The coolant tank of a grinding machine slides in through the front door and out again for cleaning. A guide on each side leads it to its place.
- Datum: the machine's middle, and y from the cabinet's front.
- Tank: 460 mm wide, standing on the steel floor from y 60 to 470. Its lower side edges are rounded with a 3 mm radius.
- In place, the tank must sit within 10 mm of the middle, because two drains end above a basket in its lid.
- The operator pushes it in by hand, without seeing its sides. Empty, it weighs about 16 kg.
- The frame's posts begin 273 mm from the middle.
- The front door's lower hinge arm, on the right, reaches to 236.5 mm from the middle. It lies at y 17 to 34, 65 to 73 mm above the floor.
- The floor gets wet with coolant.
- One piece should serve left and right; 360 a year.

Each guide is a flat bar, 20 mm wide, 10 mm high and 400 mm long, welded to the floor with its inner face 231 mm from the middle. That leaves 1 mm on each side of the tank, well inside the 10 mm allowed.

The front end is cut back by 12 mm over a length of 40 mm. The pair's mouth is therefore 462 + 24 = 486 mm wide, and a tank set down up to 13 mm off centre to the left is steered in instead of striking a square end. To the right the limit is 236.5 - 230 = 6.5 mm: further off, the tank meets the hinge arm before it reaches the guide, and the operator must shift it to the left.

The tank's lower edges are rounded to 3 mm. A height of 10 mm leaves 7 mm of guide against the flat of the wall, so the tank can't ride up on it.

The bar has no top or bottom, so turned over it fits the other side. Laser cutting makes outline and lead-in together. S235 welds to the floor and is painted with it against the coolant.

CAD program (build123d, mm):

```python
"""Left tank guide, about its own middle, which lies 241 left of the machine's middle and at y 265; its front end is toward -y. The tank runs along its +x side; turned over, it is the right one."""

from build123d import *

def both(u):
    return (-u, u)


TANK_GUIDE = (20, 10, 400)
TANK_LEAD_IN = (12, 40)
WAY = {"X": Vector(1, 0, 0), "Y": Vector(0, 1, 0), "Z": Vector(0, 0, 1)}


def across(axis, level):
    """The sketch plane across an axis."""
    return {"X": Plane.YZ.offset(level), "Y": Plane.XZ.offset(-level), "Z": Plane.XY.offset(level)}[axis]


def prism(sketch, axis, span, mode=Mode.ADD):
    """Extrudes a sketch between two levels of an axis."""
    extrude(across(axis, min(span)) * sketch, amount=max(span) - min(span), dir=WAY[axis], mode=mode)


def outline(corners, radius=0):
    with BuildSketch(mode=Mode.PRIVATE) as sketch:
        with BuildLine():
            Polyline(*corners, close=True)
        make_face()
        if radius:
            fillet(sketch.vertices(), radius)
    return sketch.sketch


(x, z, y), (wide, long) = [size / 2 for size in TANK_GUIDE], TANK_LEAD_IN
with BuildPart() as guide:
    prism(outline([(-x, -y), (x - wide, -y), (x, long - y), (x, y), (-x, y)]), "Z", both(z))

result = guide.part
```
